Design the fixed pivot for a small link in a finger mechanism of a hand trainer.

The pivot stands on one side of a 7075 aluminium plate, 4.4 mm thick, on an eye of 3.5 mm radius. The hole through that eye may be chosen and reamed. The plate's far face must stay flush.

The link turns on an acetal bush with a 3.5 mm bore, 6.3 mm long, that starts at the plate's face. The link's middle lies 5.55 mm from that face and loads the pivot with up to 24 N in any direction across it. The bush must turn freely and can't be allowed to come off.

The next finger's strap moves past outside. Nothing may reach more than 8 mm from the plate's face or catch the strap. 400 a year.

Since nothing may stand out on the far face, the pivot is a single headed pin pressed into the plate, turned from stainless steel 303.

The journal is 3.4 mm across for 0.1 mm of play in the bush. It is 6.4 mm long, which leaves 0.1 mm of end play. The head is 6 mm across but only 0.4 mm thick, with a 0.3 mm chamfer, so the strap slides over it. It ends 6.8 mm from the plate.

The stem is 2.5 mm across, ground, and pressed into a 2.48 mm hole. It is as long as the plate is thick, so the far face stays flush. The step from 3.4 to 2.5 mm stops the pin at the right depth.

The stem's root is the weak section. The link bends it with 24 x 5.55 = 133 N mm, and 133 / 1.53 mm³ gives 87 MPa, well below the steel's yield.

The model, in build123d:

```python
"""Pull pin."""

from build123d import *

ROLLER_W = 4
STEM_D = 2.5
PIN_LEAD = 0.2
THRUST_T = 0.6
THRUST_HUB = 0.3
TRACK_T = 4.4
CHEEK_T = 1.5
CHEEK_GAP = ROLLER_W + 2 * (THRUST_T + THRUST_HUB)
CHEEK_OUT = CHEEK_GAP / 2 + CHEEK_T
LINK_T = 1.5
BUSH_BORE = 3.5
BUSH_PLAY = 0.1
FLANGE_T = 0.3
HUB_PROUD = 0.2
LOW_HEAD_D = 6
LOW_HEAD_T = 0.4
LOW_HEAD_EDGE = 0.3
END_PLAY = 0.1
COLLAR_T = 0.5
PULL_ARM_Z = CHEEK_OUT + HUB_PROUD + END_PLAY + COLLAR_T  # inner faces, from the middle of the finger
PULL_LINK_Z, PUSH_LINK_Z = PULL_ARM_Z + LINK_T + FLANGE_T, CHEEK_OUT + 0.5
SPACERS = {"Pull": PULL_LINK_Z - TRACK_T / 2, "Push": PUSH_LINK_Z - TRACK_T / 2}


def stepped(*steps):
    """A turned unit from (diameter, from z, to z)."""
    with BuildPart() as part:
        for diameter, low, high in steps:
            with Locations((0, 0, low)):
                Cylinder(diameter / 2, high - low, align=(Align.CENTER, Align.CENTER, Align.MIN))
    return part.part


flange = SPACERS["Pull"]
stem = TRACK_T
stem_d = STEM_D
lead = PIN_LEAD

neck = flange + LINK_T + END_PLAY
with BuildPart() as part:
    add(stepped((stem_d, -stem, 0), (BUSH_BORE - BUSH_PLAY, 0, neck), (LOW_HEAD_D, neck, neck + LOW_HEAD_T)))
    chamfer(part.edges().group_by(Axis.Z)[-1], LOW_HEAD_EDGE)
    if lead:
        chamfer(part.edges().group_by(Axis.Z)[0], lead)

result = part.part
```
